Lower link of a robot arm; cables run inside. Heights from its top, x from the shoulder axis, mm.
- Shoulder reducer, x 0: top face −52, spigot 85 × 3, sixteen M4 on 77 from 11.25°.
- Elbow reducer, x 325, 90 across: underside −22, spigot 70 × 3, sixteen M3 on 62 from 11.25°.
- Each axis: seal 38 × 5; bush 34, two M3 at y ±23.5.
- Cable clamps: M3 at (25.5, ±16), (281, ±16). Conduit 20. Earth M4 at (−28, 0).
- Lids, 2.5 thick: top, 99 round, three M3 on 91 from 60°; underside, 103 wide, 133 long, M3 at 46.8 radius, ±50° round x 325, ±130° round x 295.
- End stops, M8: below (96, ±26), 8 thick; above (234, 0), (258, 0), 6 thick.
- Column top −48, bore 112; second arm +8 over the upper stop, its stop lug +1.5. Folded until that stop's buffer touches, its belly hangs beside the link, 70 from the centreline; 3.8° further, where the buffer has taken 10 J, 60.
- Elbow load 480 N, 97 N m; shoulder torque 127 N m; lower stop 13 kN in a crash, where it bends.
- 800 yearly.

The link must be stiff, hollow and open at both ends for cables, so I make it a closed box, sand cast in A356 round a core and heat treated to T6. Top and bottom walls are 8 mm, side walls 12, which the draft thins to 10.5 at the floor of the elbow end. Two 6 mm ribs stand inside, starting at the bosses for the lower stop's screws.

Depth follows the neighbours. Over the column it is 38 mm, which leaves 10 for the stop beneath. Toward the elbow it grows to 72, so the cables can turn up under the reducer. The ends are 128 mm wide and the waist 119, so the second arm's belly reaches the link only when the upper stop's buffer has taken its 10 J. A faster run would strike the casting, so the drive's limits must brake it first.

Both lid openings are 85 mm wide. They let the core out, and later hands and screwdrivers in.

Milling makes what must be true: both reducer seats with 12 mm floors, their pilots, the seal bores, lid recesses and stop seats. The elbow reducer sinks into a 94 mm pocket, 2 mm clear all round.

CAD program (build123d, mm):

```python
"""First arm."""

import math
from collections import namedtuple
from functools import cache
from build123d import *

def polar(radius, angle, centre=(0, 0)):
    return centre[0] + radius * math.cos(math.radians(angle)), centre[1] + radius * math.sin(math.radians(angle))


def ring(radius, count, start=0, centre=(0, 0)):
    return [polar(radius, start + 360 * k / count, centre) for k in range(count)]


def both_sides(*points):
    return [(x, side * y) for x, y in points for side in (-1, 1)]


def moved(points, x, y=0):
    return [(px + x, py + y) for px, py in points]


FIRST_LENGTH = 325
SHOULDER_STOP = 156
ELBOW_STOP = 148.2
ARM_TOP = 308
PITCH = {3: 0.5, 4: 0.7, 5: 0.8, 6: 1, 8: 1.25}
CLEAR = {3: 3.4, 4: 4.5, 5: 5.5, 6: 6.6, 8: 9, 10: 11}
LEAD_IN, EDGE_BREAK, FINE_BREAK = 0.5, 0.5, 0.3  # cut edges that a hand meets are broken, and more finely round the lids
STOCK, DRAFT, BLEND = 2.5, 1.5, 3
SLOPE = math.tan(math.radians(DRAFT))
Joint = namedtuple("Joint", "size stack outer inner length ring cup brim_bore outer_circle inner_circle screw brim_seal spline_seal")
SHOULDER = Joint(25, 36, 110, 85, 34, 23, 63, 85, 102, 77, 4, 90, 67)
ELBOW = Joint(20, 18, 90, 70, 29, 19.5, 50, 69, 84, 62, 3, 74, 53)
INNER_SCREWS = 16
DECK, ARM_FLOOR, PILOT = 12, 12, 3
OUTPUT_SEAL = 38
SEAL_SEAT = 5.6
SEAL_SHOULDER = 2
BUSH_BORE = OUTPUT_SEAL - 2 * SEAL_SHOULDER
BUSH_HOLES = both_sides((0, 23.5))
CLAMP_SPAN = 32


def reducer_end(joint):
    return DECK + joint.length


def inner_holes(joint, x=0):
    return ring(joint.inner_circle / 2, INNER_SCREWS, 180 / INNER_SCREWS, (x, 0))


LEDGE_Z = 210
EARTH_THREAD = 8.3
ARM_END_R, ARM_WAIST, ARM_EDGE, ARM_PARTING = 64, 59.5, 2.5, -6
ARM_DEEP, ELBOW_DEEP, RAMP_FROM, RAMP_TO = 38, 72, 135, 240
ARM_WALL, ARM_SIDE_WALL, ARM_BOTTOM_WALL, RIB, RIB_Y, RIB_FROM, RIB_TO = 8, 12, 8, 6, 26, 96, 225
LID_D, LID_THICK, LID_GAP, LID_MOUTH = 99, 2.5, 0.5, 85
LID_HOLES = ring(45.5, 3, 60)
HUB_D, ELBOW_POCKET_D, ELBOW_SEAT, ELBOW_BLOCK = 107, 94, -22, 66
SHOULDER_SEAT = LEDGE_Z + reducer_end(SHOULDER) - ARM_TOP
ELBOW_LID_D, ELBOW_LID_LONG = 103, 30
ELBOW_LID_HOLES = [polar(46.8, a, (x, 0)) for x, a in ((0, 50), (0, -50), (-ELBOW_LID_LONG, 130), (-ELBOW_LID_LONG, -130))]
CLAMP_X = 25.5
GUIDE_X = FIRST_LENGTH - 44
SHOULDER_FLOOR_HOLES = both_sides((CLAMP_X, CLAMP_SPAN / 2)) + BUSH_HOLES
ELBOW_FLOOR_HOLES = both_sides((GUIDE_X, CLAMP_SPAN / 2)) + moved(BUSH_HOLES, FIRST_LENGTH)
CLAMP_THREAD, ARM_EARTH_AT = 6.5, (-28, 0)
Lug = namedtuple("Lug", "inner outer angle high")  # radii, half angle, height
Buffer = namedtuple("Buffer", "inner outer angle high thick strap")  # as for a lug; the thickness of its two pads, and where a strap joins them
BASE_LUG, FRAME_LUG, LUG_CORNER, LUG_STOCK = Lug(57, 74, 8.5, 8.5), Lug(44, 92, 15, 6.5), 1, 1.5
STOP_BUFFER = Buffer(BASE_LUG.inner, BASE_LUG.outer, 180 - SHOULDER_STOP - BASE_LUG.angle, 8, 12, 67)
ELBOW_BUFFER = Buffer(56, 90, 180 - ELBOW_STOP - FRAME_LUG.angle, 6, 8, 79)
STOP_CORNER = 5
STOP_SEAT = 0.5
SEAT_MARGIN = 1
STOP_BAR, STOP_BOSS_D, SHOULDER_STOP_HOLES, SHOULDER_STOP_THREAD = 22, 18, both_sides((RIB_FROM, RIB_Y)), 19
ELBOW_STOP_END, ELBOW_STOP_HOLES, ELBOW_STOP_THREAD, ELBOW_STOP_BOSS = 102, [(ELBOW_BUFFER.strap + x, 0) for x in (-12, 12)], 16, 23
UP = (Align.CENTER, Align.CENTER, Align.MIN)
DOWN = (Align.CENTER, Align.CENTER, Align.MAX)
ROUND = "round"


def chamfered(corners):
    """The corners (r, z) of a half section; a third number chamfers that corner."""
    points = []
    for k, (r, z, *size) in enumerate(corners):
        for other in (corners[k - 1], corners[(k + 1) % len(corners)]) if size else ():
            part = size[0] / math.dist((r, z), other[:2])
            points.append((r + (other[0] - r) * part, z + (other[1] - z) * part))
        points += [] if size else [(r, z)]
    return points


def half_section(corners):
    """A corner that ends in ROUND is rounded instead."""
    with BuildSketch(Plane.XZ) as section:
        with BuildLine():
            Polyline(*chamfered([corner[:2] if ROUND in corner else corner for corner in corners]), close=True)
        make_face()
        for r, z, radius, _ in (corner for corner in corners if ROUND in corner):
            fillet(corner_near(section, r, z), radius)
    return section.sketch


def at_height(points, z, down=False):
    """Places on a level face; down: the face looks down."""
    return [Location((x, y, z), (180 * down, 0, 0)) for x, y in points]


def drill_depth(size, depth):
    return depth + 2 * PITCH[size]


@cache
def blind_hole(d, depth, drill, drilled):
    """A tapped or reamed hole below z = 0, with the drill's run-out and point."""
    with BuildPart() as hole:
        revolve(half_section([(0, 0), (d / 2, 0), (d / 2, -depth), (drill / 2, -depth), (drill / 2, -drilled), (0, -drilled - 0.18 * drill)]), Axis.Z)
    return hole.part


def tapped(size, depth):
    return blind_hole(size, depth, size - PITCH[size], drill_depth(size, depth))


def level_face(builder, z):
    return builder.faces().filter_by(lambda f: abs(f.center().Z - z) < 0.01)[0]


def corner_near(sketch, x, y):
    return sketch.vertices().sort_by_distance((x, y, 0))[0]


def wedge(angle, back, reach):
    """Corners of a wedge along x; each flank runs so far behind a ray from the joint's axis."""
    angle = math.radians(angle)
    return [(back / math.sin(angle), 0), *both_sides((reach, (reach * math.sin(angle) - back) / math.cos(angle)))]


def stop_outline(buffer, end, bar=None):
    """A stop along x: a wedge between the buffer's pads, with a cross bar at its end if the screws stand beside it."""
    tip = polar(buffer.thick, buffer.angle - 90, polar(buffer.inner, buffer.angle))[0]
    with BuildSketch() as outline:
        Polygon(*wedge(buffer.angle, buffer.thick, end), align=None)
        split(bisect_by=Plane.YZ.offset(tip))
        if bar:
            with Locations((end, 0)):
                Rectangle(*bar)
        fillet(outline.vertices().filter_by(lambda v: v.X > buffer.outer), STOP_CORNER)
        fillet(outline.vertices().filter_by(lambda v: v.X < tip + 0.1), LUG_CORNER)
    return outline.sketch


def shoulder_stop_outline():
    return stop_outline(STOP_BUFFER, RIB_FROM, (STOP_BAR, 2 * RIB_Y + STOP_BAR))


def elbow_stop_outline():
    return stop_outline(ELBOW_BUFFER, ELBOW_STOP_END)


def arm_outline(inset, z):
    """Round ends and slightly hollow flanks."""
    sag, half = ARM_END_R - ARM_WAIST, FIRST_LENGTH / 2
    angle = 90 - 2 * math.degrees(math.atan(sag / half))
    r, waist = ARM_END_R - inset, ARM_WAIST - inset
    x, y = polar(r, angle)
    with BuildSketch(Plane.XY.offset(z)) as outline:
        with BuildLine():
            ThreePointArc((x, y), (-r, 0), (x, -y))
            ThreePointArc((x, -y), (half, -waist), (FIRST_LENGTH - x, -y))
            ThreePointArc((FIRST_LENGTH - x, -y), (FIRST_LENGTH + r, 0), (FIRST_LENGTH - x, y))
            ThreePointArc((FIRST_LENGTH - x, y), (half, waist), (x, y))
        make_face()
    return outline.sketch


def arm_side(corners, bends):
    """A side view of the arm with its bends rounded, as wide as the arm."""
    with BuildPart() as side:
        with BuildSketch(Plane.XZ) as view:
            Polygon(*corners, align=None)
            for k, radius in bends.items():
                fillet(corner_near(view, *corners[k]), radius)
        extrude(amount=ARM_END_R + 5, both=True)
    return side.part


SHOULDER_STOP_AT, ELBOW_STOP_AT = Location((0, 0, -ARM_DEEP - STOP_SEAT), (180, 0, 0)), Location((FIRST_LENGTH, 0, STOP_SEAT), (0, 0, 180))
ELBOW_STOP_TAPS = [(FIRST_LENGTH - x, y) for x, y in ELBOW_STOP_HOLES]


def stop_seats(low, high, taper=0):
    """The pads under both stops; heights count from their milled faces."""
    with BuildPart() as seats:
        for place, outline in ((SHOULDER_STOP_AT, shoulder_stop_outline()), (ELBOW_STOP_AT, elbow_stop_outline())):
            with BuildSketch(Plane(place).offset(low)):
                add(outline)
                offset(amount=SEAT_MARGIN - low * math.tan(math.radians(taper)))
            extrude(amount=high - low, taper=taper)
    return seats.part


@cache
def first_arm_outside():
    start, end = -ARM_END_R - 5, FIRST_LENGTH + ARM_END_R + 5
    with BuildPart() as arm:
        loft([arm_outline(-2 * SLOPE * ARM_PARTING, 0), arm_outline(0, ARM_PARTING), arm_outline(SLOPE * (ELBOW_DEEP + 10), ARM_PARTING - ELBOW_DEEP - 10)], ruled=True)
        add(arm_side([(start, 5), (start, -ARM_DEEP), (RAMP_FROM, -ARM_DEEP), (RAMP_TO, -ELBOW_DEEP), (end, -ELBOW_DEEP), (end, 5)], {2: 160, 3: 30}), mode=Mode.INTERSECT)
        under = arm.faces().filter_by(lambda f: f.normal_at().Z < -0.9)
        fillet([e for e in under.edges() if abs(e.center().Y) > 30 or not 0 < e.center().X < FIRST_LENGTH], 4)
        fillet(arm.faces().sort_by(Axis.Z)[-1].edges(), ARM_EDGE)
        # Hub over the shoulder reducer, and the seats of the stops
        with Locations((0, 0, 1 - ARM_DEEP)):
            Cone(HUB_D / 2 - 0.6, HUB_D / 2, 1 - ARM_DEEP - SHOULDER_SEAT + PILOT + STOCK, align=DOWN)
        fillet(arm.edges().filter_by(lambda e: abs(e.center().Z + ARM_DEEP) < 0.01 and e.is_closed), BLEND)
        add([stop_seats(-1 - STOP_SEAT, 0, taper=45), stop_seats(0, LUG_STOCK)])
    return arm.part


def elbow_opening(width, z):
    with BuildSketch(Plane.XY.offset(z)) as opening, Locations((FIRST_LENGTH - ELBOW_LID_LONG / 2, 0)):
        SlotCenterToCenter(ELBOW_LID_LONG, width)
    return opening.sketch


@cache
def first_arm_room():
    """What the core leaves hollow, out through both lid openings"""
    start, end, step = -ARM_END_R - 5, FIRST_LENGTH + ARM_END_R + 5, FIRST_LENGTH - ELBOW_BLOCK
    floor, deep, roof = ARM_BOTTOM_WALL - ARM_DEEP, ARM_BOTTOM_WALL - ELBOW_DEEP, ELBOW_SEAT - ARM_FLOOR - STOCK
    with BuildPart() as room:
        extrude(arm_outline(ARM_SIDE_WALL, -ELBOW_DEEP), ELBOW_DEEP)
        add(arm_side([(start, -ARM_WALL), (start, floor), (RAMP_FROM + 1, floor), (RAMP_TO + 1, deep), (end, deep), (end, roof), (step, roof), (step, -ARM_WALL)],
                     {2: 168, 3: 22, 6: 6, 7: 6}), mode=Mode.INTERSECT)
        fillet(room.edges().filter_by(lambda e: abs(e.tangent_at(0.3).Y) < 0.999 and (abs(e.tangent_at(0.3).Z) < 0.999 or abs(e.center().X - step) < 1)), BLEND)
        # Two ribs, which begin at the bosses for the shoulder stop's screws
        with BuildSketch() as ribs:
            with Locations(*both_sides(((RIB_FROM + RIB_TO) / 2, RIB_Y))):
                SlotCenterToCenter(RIB_TO - RIB_FROM, RIB)
            with Locations(*SHOULDER_STOP_HOLES):
                Circle(STOP_BOSS_D / 2)
            fillet(ribs.vertices().filter_by(lambda v: RIB_FROM + RIB < v.X < RIB_FROM + STOP_BOSS_D and abs(abs(v.Y) - RIB_Y) > 1), 2 * BLEND)
        extrude(amount=-ELBOW_DEEP, mode=Mode.SUBTRACT)
        fillet(room.edges().filter_by(lambda e: abs(abs(e.center().Y) - RIB_Y) < STOP_BOSS_D / 2 + 1 and RIB_FROM - STOP_BOSS_D < e.center().X < RIB_TO + RIB
                                      and abs(e.tangent_at(0.5).Z) < 0.9), BLEND)
        # Boss under the roof for the elbow stop's screws
        with BuildSketch(Plane.XY.offset(-ELBOW_STOP_BOSS)), Locations(ELBOW_STOP_TAPS[0]):
            SlotCenterToCenter(2 * math.dist(*ELBOW_STOP_TAPS), STOP_BOSS_D)
        boss = extrude(amount=ELBOW_STOP_BOSS, mode=Mode.PRIVATE)
        add(boss.fillet(BLEND, boss.edges().group_by(Axis.Z)[0]), mode=Mode.SUBTRACT)
        with Locations((0, 0, SHOULDER_SEAT + ARM_FLOOR + STOCK)):
            Cone(LID_MOUTH / 2 - STOCK - 1, LID_MOUTH / 2 - STOCK + 0.7, 62, align=UP)
        extrude(elbow_opening(LID_MOUTH - 4, deep + 1), -32, taper=DRAFT)
    return room.part


def elbow_pocket():
    """The elbow reducer's pocket as cast"""
    with BuildPart() as pocket:
        with Locations((FIRST_LENGTH, 0, ELBOW_SEAT + PILOT + STOCK)):
            Cone(ELBOW_POCKET_D / 2 - STOCK - 1, ELBOW_POCKET_D / 2 - STOCK + 0.5, 30, align=UP)
    return pocket.part


shoulder_floor, elbow_floor, hub = SHOULDER_SEAT + ARM_FLOOR, ELBOW_SEAT - ARM_FLOOR, SHOULDER_SEAT - PILOT
seal, bush, lid, mouth, pocket = OUTPUT_SEAL / 2, BUSH_BORE / 2, LID_D / 2 + LID_GAP, LID_MOUTH / 2, ELBOW_POCKET_D / 2
with BuildPart() as arm:
    add(first_arm_outside())
    add([first_arm_room(), elbow_pocket()], mode=Mode.SUBTRACT)
    # Shoulder: lid recess, floor, seal bore and the reducer's pilot
    revolve(half_section([(0, 0), (lid + FINE_BREAK, 0), (lid, -FINE_BREAK), (lid, -LID_THICK), (mouth, -LID_THICK), (mouth, shoulder_floor), (bush, shoulder_floor, LEAD_IN),
                          (bush, SHOULDER_SEAT + SEAL_SEAT), (seal, SHOULDER_SEAT + SEAL_SEAT), (seal, SHOULDER_SEAT, LEAD_IN), (SHOULDER.inner / 2, SHOULDER_SEAT), (SHOULDER.inner / 2, hub, LEAD_IN),
                          (HUB_D / 2 + 1, hub), (HUB_D / 2 + 1, hub - 5), (0, hub - 5)]), Axis.Z, mode=Mode.SUBTRACT)
    chamfer(level_face(arm, hub).outer_wire().edges(), EDGE_BREAK)
    with Locations(*at_height(inner_holes(SHOULDER), shoulder_floor)):
        Cylinder(CLEAR[4] / 2, ARM_FLOOR, align=DOWN, mode=Mode.SUBTRACT)
    with Locations(*at_height(LID_HOLES, 0)):
        Cylinder(1.5, ARM_WALL + 2, align=DOWN, mode=Mode.SUBTRACT)
    with Locations(*at_height(SHOULDER_FLOOR_HOLES, shoulder_floor)):
        add(tapped(3, CLAMP_THREAD), mode=Mode.SUBTRACT)
    # Elbow: pocket, pilot, seal bore, floor and lid recess
    with BuildSketch(Plane.XZ), Locations((FIRST_LENGTH, 0)):
        Polygon(*chamfered([(0, 0), (pocket + EDGE_BREAK, 0), (pocket, -EDGE_BREAK), (pocket, ELBOW_SEAT + PILOT), (ELBOW.inner / 2, ELBOW_SEAT + PILOT, LEAD_IN),
                            (ELBOW.inner / 2, ELBOW_SEAT), (seal, ELBOW_SEAT, LEAD_IN), (seal, ELBOW_SEAT - SEAL_SEAT), (bush, ELBOW_SEAT - SEAL_SEAT),
                            (bush, elbow_floor, LEAD_IN), (seal, elbow_floor), (seal, elbow_floor - 1), (0, elbow_floor - 1)]), align=None)
    revolve(axis=Axis((FIRST_LENGTH, 0, 0), (0, 0, 1)), mode=Mode.SUBTRACT)
    extrude(elbow_opening(LID_MOUTH, elbow_floor), -ELBOW_DEEP, mode=Mode.SUBTRACT)
    extrude(elbow_opening(ELBOW_LID_D + 2 * LID_GAP, LID_THICK - ELBOW_DEEP), -ELBOW_DEEP, mode=Mode.SUBTRACT)
    extrude(elbow_opening(ELBOW_LID_D + 2 * (LID_GAP + FINE_BREAK), -ELBOW_DEEP), LID_THICK, taper=45, mode=Mode.SUBTRACT)
    with Locations(*at_height(inner_holes(ELBOW, FIRST_LENGTH), ELBOW_SEAT)):
        Cylinder(CLEAR[3] / 2, ARM_FLOOR, align=DOWN, mode=Mode.SUBTRACT)
    with Locations((FIRST_LENGTH, 0, -ELBOW_DEEP)), Locations(*ELBOW_LID_HOLES):
        Cylinder(1.5, ARM_BOTTOM_WALL + 2, align=UP, mode=Mode.SUBTRACT)
    with Locations(*at_height(ELBOW_FLOOR_HOLES, elbow_floor, down=True)):
        add(tapped(3, CLAMP_THREAD), mode=Mode.SUBTRACT)
    # Earth screw, and the seats and screws of the stops
    with Locations(*at_height([ARM_EARTH_AT], shoulder_floor)):
        add(tapped(4, EARTH_THREAD), mode=Mode.SUBTRACT)
    add(stop_seats(0, LUG_STOCK), mode=Mode.SUBTRACT)
    for place, holes, depth in ((SHOULDER_STOP_AT, SHOULDER_STOP_HOLES, SHOULDER_STOP_THREAD), (ELBOW_STOP_AT, ELBOW_STOP_HOLES, ELBOW_STOP_THREAD)):
        with Locations(place), Locations(*holes):
            add(tapped(8, depth), mode=Mode.SUBTRACT)

result = arm.part
```
